- One side wall of the cover over the motor at the back of a robot's column. It closes the end of a bent sheet, the wrap, and holds that side of the cover to the column.
- Datum: the column's back face, its foot and its middle line.
- The wrap is 2 mm steel and ends 97 mm from the middle. Its outer line, as distance behind the face and height: (1, 437), (55, 437), (172, 257), (172, 80), (80, 1), (20, 1), with 4 mm outside radii.
- The column's back is flat to 125 mm from the middle. It has M5 threads 110 mm out, at heights of 40, 220 and 400 mm.
- The cover comes off for service; it carries only itself and a knock.
- 200 a year, painted, in a dusty hall.

The wall must follow the wrap and also reach screws that lie 13 mm outside it. One bent piece does both.

I laser-cut 2 mm DC01, the wrap's own thickness, to the wrap's outer line. The cheek then lies against the wrap's end and is welded along that edge.

Along the column the sheet turns outwards through 90 degrees into a flange 436 mm high. It lies flat on the column's back, with three 5.5 mm holes for the M5 screws. The flange ends 124 mm from the middle, 1 mm short of the column's side, so nothing stands proud. Its two free corners are rounded by 3 mm.

Turned outwards, the flange leaves the screws in reach with the cover closed, and the cover comes off as one piece. The bend also stiffens the long straight edge.

The part in build123d (millimetres):

```python
"""Far cheek. The column's back face is x = 160, and y is the height above its foot.
z = 0 is the wrap's end, 97 from the column's middle; the finished flange points outwards, to -z."""

from build123d import *

CLEAR = {3: 3.4, 4: 4.5, 5: 5.5, 6: 6.6, 8: 9, 10: 11, 12: 13.5, 16: 18}
SHEET = 2
BACK = 160
HALF = 125
REAR = [(BACK + 1, 437), (215, 437), (332, 257), (332, 80), (240, 1), (BACK + 20, 1)]
REAR_HALF, REAR_SCREW_Y, REAR_SCREW_Z = 97, 110, (40, 220, 400)
WAYS = {"+X": (1, 0, 0), "-X": (-1, 0, 0), "+Y": (0, 1, 0), "-Y": (0, -1, 0), "+Z": (0, 0, 1), "-Z": (0, 0, -1)}


def spots(way, level, points=((0, 0),)):
    """Places on a face that looks along way; the points give the two other coordinates."""
    k = "XYZ".index(way[1])
    return [Plane((*p[:k], level, *p[k:]), x_dir=(0, 1, 0) if k == 0 else (1, 0, 0), z_dir=WAYS[way]).location for p in points]


def outline(*points):
    """A flat shape; a third number rounds that corner."""
    area = sum(a[0] * b[1] - a[1] * b[0] for a, b in zip(points, points[1:] + points[:1]))
    face = Face(Wire.make_polygon([tuple(p[:2]) for p in (points if area > 0 else points[::-1])]))
    for x, y, radius in (p for p in points if len(p) > 2 and p[2]):
        face = face.fillet_2d(radius, [face.vertices().sort_by_distance((x, y, 0))[0]])
    return face


def bore(places, *steps):
    """Cuts a round hole of the profile (r, depth) at each place."""
    points = [(0, 0), *[(r, -depth) for r, depth in steps]]
    if steps[-1][0]:
        points.append((0, -steps[-1][1]))
    tool = Solid.revolve(Plane.XZ * outline(*points), 360, Axis.Z)
    with Locations(*places):
        add(tool, mode=Mode.SUBTRACT)


def hole(places, d, depth):
    bore(places, (d / 2, 0), (d / 2, depth))


def bend(plane, start, end, angle, t):
    """Bends sheet along start to end, which has the sheet on its right; gives the plane of the flange beyond."""
    a, b = plane.from_local_coords(start), plane.from_local_coords(end)
    edge = Plane(a, x_dir=b - a, z_dir=plane.z_dir)
    axis = Axis(a + plane.z_dir * (2 * t if angle > 0 else -t), edge.x_dir * (1 if angle > 0 else -1))
    revolve(Face(Wire.make_polygon([a, b, b + plane.z_dir * t, a + plane.z_dir * t])), axis, abs(angle))
    turned = lambda v: v.rotate(Axis((0, 0, 0), axis.direction), abs(angle))
    return Plane(axis.position + turned(a - axis.position), x_dir=edge.x_dir, z_dir=turned(plane.z_dir))


def bent_line(points, t, radius, left=False):
    """The corners of one face of a bent strip, with their radii; the metal lies to the right of points."""
    ways = [(Vector(b) - Vector(a)).normalized() for a, b in zip(points, points[1:])]
    line = []
    for p, u, v in zip(points, ways[:1] + ways, ways + ways[-1:]):
        turning, mitre = u.cross(v).Z, (u + v) / (1 + u.dot(v))
        size = 0 if abs(turning) < 1e-9 else radius + t * ((turning < 0) == left)
        line.append((*p, size) if left else (p[0] + t * mitre.Y, p[1] - t * mitre.X, size))
    return line


def make_near_cheek():
    """A side of the rear cover, its flange turned out along +z."""
    t, edge, top, low = SHEET, BACK + 2 * SHEET, REAR[0][1], REAR[-1][1]
    with BuildPart() as cheek:
        extrude(outline((edge, top), *bent_line(REAR, t, t, True)[1:-1], (edge, low)), t)
        flange = bend(Plane.XY, (edge, low), (edge, top), 90, t)
        wide = HALF - 1 - REAR_HALF - 2 * t
        extrude(flange * outline((0, 0), (top - low, 0), (top - low, wide, 3), (0, wide, 3)), t)
        hole(spots("+X", BACK + t, [(z, REAR_SCREW_Y - REAR_HALF) for z in REAR_SCREW_Z]), CLEAR[5], t)
    return cheek.part


with BuildPart() as cheek:
    add(make_near_cheek())
    mirror(about=Plane.XY, mode=Mode.REPLACE)

result = cheek.part
```
